The carriage of an enclosed linear axis joins the load to the guides and the drive. From the bed, mid-plane and its own mid-length: four runner blocks, 34 × 58 mm with M4 threads on 26 × 26, lie at ±33 across and ±47.5 along, tops 35.5 up. A ball nut, 28 × 45 mm, end land 21 to 26.4 mm, comes in from the front on an axis 25 up and pushes with 7 kN. The load bolts on at 51 mm up through two slots 12 mm wide at ±33. Between the slots a cover leaves 42.5 mm of height, or 47 within ±8. Outside them the housing leaves 42.5 too, and its walls stand at ±51.5. Its floor is 4 up within ±6 and rises at 45° to 9 at ±11; the rails, 15 mm wide at ±33, reach 26.5 up. Loads weigh 350 kg. Sealing strips end on the carriage at the slots, 45.5 up. Bumpers, 8 mm round, meet it at ±20, 38 up. One grease point, reached from either side 32 up, must serve nut and runner blocks. The nut takes grease through a groove at mid-length, each block in the end that faces mid-length, 32 up. A load plate may feed them instead, through an M4 port at ±33, 6 mm in front of mid-length and 46.5 up. The nut's keyway, 5 mm wide, lies on top, 13 mm behind mid-length, for an M5 screw. A 6 × 3 mm magnet in each side, 37.5 up, works the switches: 12 mm in front of mid-length on the left, 12 mm behind it on the right. 1,000 a year.

The deck and ribs keep nearly one section along the travel, so the part is extruded in 6061-T6, sawn to 186 mm and then milled. Below the deck, milling leaves 37 mm of the cross beam's length and 61.5 mm of the keel's.

A 6 mm deck lies on the runner blocks. Two ribs, 11 mm wide, rise through the slots with 0.5 mm each side and carry eight M6 threads and four 7 mm centring seats. A ledge beyond each rib end takes a strip.

Below hangs a keel for the nut. The nut goes in against a shoulder, where 7,000 N on its end land gives 35 MPa; an M30 × 1 thread in front takes a clamping ring. The keel's flanks are milled to 32 mm, so the runner blocks locate against them. That leaves 2 mm of wall beside part of the bore, which I accept.

Each end is cut back 8 mm between the ribs for the bumpers, which saves length. Cross and lengthwise drillings carry grease from a nipple on either side, with seats for metering nozzles.

The part in build123d (millimetres):

```python
"""Carriage."""

import math
from build123d import *

WIDTH = 110
AXIS_Z = 25
TRACK = 33  # rails, ribs and strips lie this far to each side
CORE = {3: 2.5, 4: 3.3, 5: 4.2, 6: 5}  # tap drills
CLEAR = {3: 3.4, 4: 4.5, 6: 6.6}
PITCH = {3: 0.5, 4: 0.7, 5: 0.8, 6: 1}
FINE_PITCH = 1  # thread of the ring that clamps the ball nut
TAP_LEAD = 2  # pitches at a tap's tip that cut no full thread
POCKET_R = 3.2  # milled inside corners
SLOT_W = 12
SLOT_STOCK = 0.5  # lips, cover edges and rib flanks are milled, so the running gaps don't depend on the dies
DIE_R = 0.4
SEAT_Z = 11.5
NUT_D, NUT_L, NUT_Y = 28, 45, -10.5  # flangeless ball nut
KEY_Y = 13
RING_D = 30
RING_L = 8
RUNNER_W = 34
RUNNER_H = 24
RUNNER_L = 58
RUNNER_HOLES = 26
RUNNER_Y = 47.5  # under the ring seats
RIB_W, RIB_L, RIB_TOP, RIB_STOCK = 11, 138, 51, 0.5
RIB_HOLE_STEP, RING_SEAT_D, RING_SEAT_DEEP = 17, 7, 1.6  # an M6 to each side of a ring seat
RECESS_L, RECESS_Z, RECESS_HOLES = 50, 46.5, (-18, -6, 6, 18)
DECK_W, DECK_TOP, HUMP_W, HUMP_TOP = 99, 41.5, 13, 46
KEEL_Z, KEEL_FLAT, KEEL_W, KEEL_END, KEEL_VOID = 7.5, 14, 38, 43, 20
BEAM_Z, LEG_Z, LEG_X = 27.5, 25, 42  # the cross beam passes over the rails
LAND_Z, LAND_BREAK, RELIEF_D, RING_WAY = 33, 20, 8.4, 31
RUNNER_SINK_W, RUNNER_SINK_DEEP = 7.5, 4
BAY_W, BAY_DEEP = 54, 8  # each end is cut back between the ribs, where the bumpers meet it
GREASE_Z, GREASE_D, GREASE_PORT_Y = 32, 2.5, RECESS_HOLES[1]
NOZZLE_L = 4
WAY_D = 2
NIPPLE_SINK_D = 10.5
NIPPLE_SINK = 3.2
MAGNET_D, MAGNET_T, MAGNET_Y, MAGNET_Z, MAGNET_PLAY = 6, 3, 12, 37.5, 0.1
PORT_TAP = 9
RECESS_TAP = 5
NIPPLE_TAP = 7.5
STRIP_T = 1
STRIP_TOP = 46.5
CLAMP_L = 24
CLAMP_HOLES = 12
CENTRING_BORE = 5
SIDES = (-1, 1)
UP = (0, 0, 1)
FRONT = (0, -1, 0)
LOW, HIGH = (Align.CENTER, Align.CENTER, Align.MIN), (Align.CENTER, Align.CENTER, Align.MAX)
STRIP_Z = STRIP_TOP - STRIP_T  # underside of the strips, and the ledges they are clamped to
DECK_Z = SEAT_Z + RUNNER_H
BEAM_Y = RUNNER_Y - RUNNER_L / 2
CARRIAGE_L = RIB_L + 2 * CLAMP_L
RING_TAP = RING_L + TAP_LEAD * FINE_PITCH
RING_GRUB_Y = NUT_Y - RING_L / 2
RUNNERS = [(s * TRACK, t * RUNNER_Y) for s in SIDES for t in SIDES]
RUNNER_SPOTS = [(x + s * RUNNER_HOLES / 2, y + t * RUNNER_HOLES / 2) for x, y in RUNNERS for s in SIDES for t in SIDES]
RIB_SPOTS = [(x, y + t * RIB_HOLE_STEP) for x, y in RUNNERS for t in SIDES]
RECESS_SPOTS = [(s * TRACK, y) for s in SIDES for y in RECESS_HOLES if y != GREASE_PORT_Y]
GREASE_PORTS = [(s * TRACK, GREASE_PORT_Y) for s in SIDES]
CLAMPS = [(s * TRACK, t * (RIB_L + CLAMP_L) / 2) for s in SIDES for t in SIDES]
CLAMP_SPOTS = [(x, y + t * CLAMP_HOLES / 2) for x, y in CLAMPS for t in SIDES]
KEEL_X = (RUNNER_W / 2 - TRACK, TRACK - RUNNER_W / 2)  # all four runner blocks lie against the keel's milled flanks


def facing(point, normal):
    return Location(Plane(origin=point, z_dir=normal))


def holes(points, normal, *steps, sink=0):
    """Stepped holes, each step a diameter and a depth, in the face that looks along normal."""
    with Locations(*[facing(p, normal) for p in points]):
        for d, deep in steps:
            Cylinder(d / 2, deep, align=HIGH, mode=Mode.SUBTRACT)
        if sink:
            Cone(steps[0][0] / 2, sink / 2, (sink - steps[0][0]) / 2, align=HIGH, mode=Mode.SUBTRACT)


def tapped(size, deep):
    """A blind thread, drilled three pitches deeper."""
    return (size, deep), (CORE[size], deep + 3 * PITCH[size])


def on_top(spots, z):
    return [(x, y, z) for x, y in spots]


def both_halves(half):
    return [*half, *[(-x, z) for x, z in reversed(half)]]


def carriage_section():
    """The carriage as extruded, with stock on its ribs and in its bore."""
    rib_in, rib_out, top = TRACK - RIB_W / 2 - SLOT_STOCK, TRACK + RIB_W / 2 + SLOT_STOCK, RIB_TOP + RIB_STOCK
    half = [(KEEL_FLAT / 2, KEEL_Z), (KEEL_W / 2, KEEL_Z + (KEEL_W - KEEL_FLAT) / 2), (KEEL_W / 2, BEAM_Z), (LEG_X, BEAM_Z), (LEG_X, LEG_Z), (DECK_W / 2, LEG_Z), (DECK_W / 2, DECK_TOP),
            (rib_out, DECK_TOP), (rib_out, top), (rib_in, top), (rib_in, DECK_TOP), (HUMP_W / 2, DECK_TOP), (HUMP_W / 2, HUMP_TOP)]
    with BuildSketch() as section:
        Polygon(*both_halves(half), align=None)
        fillet(section.vertices(), DIE_R)
        with Locations((0, AXIS_Z)):
            Circle(KEEL_VOID / 2, mode=Mode.SUBTRACT)
    return section.sketch


section = carriage_section()
with BuildPart() as carriage:
    extrude(Plane.XZ * section, amount=CARRIAGE_L / 2, both=True)
    # Seats of the runner blocks, with a relief beside the keel for their corners
    with BuildSketch() as seats:
        Rectangle(WIDTH, CARRIAGE_L)
        Rectangle(WIDTH, 2 * BEAM_Y, mode=Mode.SUBTRACT)
        with Locations((sum(KEEL_X) / 2, 0)):
            Rectangle(KEEL_X[1] - KEEL_X[0], CARRIAGE_L, mode=Mode.SUBTRACT)
        with Locations(*[(x + s * RELIEF_D / 2, BEAM_Y) for x, s in zip(KEEL_X, SIDES)]):
            Circle(RELIEF_D / 2)
        with Locations((0, -BEAM_Y)):
            Rectangle(KEEL_W, LAND_BREAK, align=(Align.CENTER, Align.MAX))
    extrude(amount=DECK_Z, mode=Mode.SUBTRACT)
    with Locations((0, -BEAM_Y - CARRIAGE_L / 2, 0), (0, KEEL_END + CARRIAGE_L / 2, 0)):
        Box(KEEL_W, CARRIAGE_L, LAND_Z, align=LOW, mode=Mode.SUBTRACT)
    with BuildSketch():
        with Locations(*[(0, t * CARRIAGE_L / 2) for t in SIDES]):
            RectangleRounded(BAY_W, 2 * BAY_DEEP, POCKET_R)
    extrude(amount=HUMP_TOP, mode=Mode.SUBTRACT)
    # Bore of the ball nut, the ring's thread and the way in
    holes([(0, -CARRIAGE_L / 2, AXIS_Z)], FRONT, (RING_WAY, CARRIAGE_L / 2 - BEAM_Y))
    holes([(0, -BEAM_Y, AXIS_Z)], FRONT, (RING_D, RING_TAP), (RING_D - FINE_PITCH, RING_TAP + 2 * FINE_PITCH), (NUT_D, BEAM_Y + NUT_Y + NUT_L))
    holes([(0, KEY_Y, HUMP_TOP)], UP, (5, HUMP_TOP - AXIS_Z))
    holes([(0, RING_GRUB_Y, HUMP_TOP)], UP, (4, HUMP_TOP - AXIS_Z))
    # Ribs: flanks, load face, lowered middle and the clamps' ledges
    with Locations(*[(s * TRACK + t * (RIB_W / 2 + 2 * SLOT_STOCK), 0, DECK_TOP) for s in SIDES for t in SIDES]):
        Box(4 * SLOT_STOCK, CARRIAGE_L, RIB_W, align=LOW, mode=Mode.SUBTRACT)
    for y, length, z in ((0, CARRIAGE_L, RIB_TOP), (0, RECESS_L, RECESS_Z), (CLAMPS[0][1], CLAMP_L, STRIP_Z), (CLAMPS[1][1], CLAMP_L, STRIP_Z)):
        with Locations(*[(s * TRACK, y, z) for s in SIDES]):
            Box(SLOT_W, length, RIB_W, align=LOW, mode=Mode.SUBTRACT)
    holes(on_top(RIB_SPOTS, RIB_TOP), UP, (6, RIB_TOP - DECK_Z))
    holes(on_top(RUNNERS, RIB_TOP), UP, (RING_SEAT_D, RING_SEAT_DEEP), (CENTRING_BORE, RIB_TOP - DECK_TOP))
    holes(on_top(CLAMP_SPOTS, STRIP_Z), UP, (3, STRIP_Z - DECK_Z))
    holes(on_top(RECESS_SPOTS, RECESS_Z), UP, *tapped(4, RECESS_TAP))
    # Runner screws; the outer heads lie open to the side
    holes(on_top(RUNNER_SPOTS, DECK_TOP), UP, (RUNNER_SINK_W, RUNNER_SINK_DEEP), (CLEAR[4], DECK_TOP - DECK_Z))
    with Locations(*[(x + math.copysign(RUNNER_SINK_W / 2, x), y, DECK_TOP) for x, y in RUNNER_SPOTS if abs(x) > TRACK]):
        Box(RUNNER_SINK_W, RUNNER_SINK_W, RUNNER_SINK_DEEP, align=HIGH, mode=Mode.SUBTRACT)
    # Grease ways: across to the nut, lengthwise to the runner blocks, and up into each rib
    for s in SIDES:
        holes([(s * DECK_W / 2, 0, GREASE_Z)], (s, 0, 0), (NIPPLE_SINK_D, NIPPLE_SINK), (6, NIPPLE_SINK + NIPPLE_TAP), (CORE[6], DECK_W / 2 - KEEL_FLAT / 2))
        holes([(s * DECK_W / 2, s * MAGNET_Y, MAGNET_Z)], (s, 0, 0), (MAGNET_D + MAGNET_PLAY, MAGNET_T))
    for t in SIDES:
        holes([(s * TRACK, t * BEAM_Y, GREASE_Z) for s in SIDES], (0, t, 0), (GREASE_D, NOZZLE_L), (WAY_D, BEAM_Y))
    holes(on_top(GREASE_PORTS, RECESS_Z), UP, (4, PORT_TAP), (CORE[4], RECESS_Z - GREASE_Z))

result = carriage.part
```
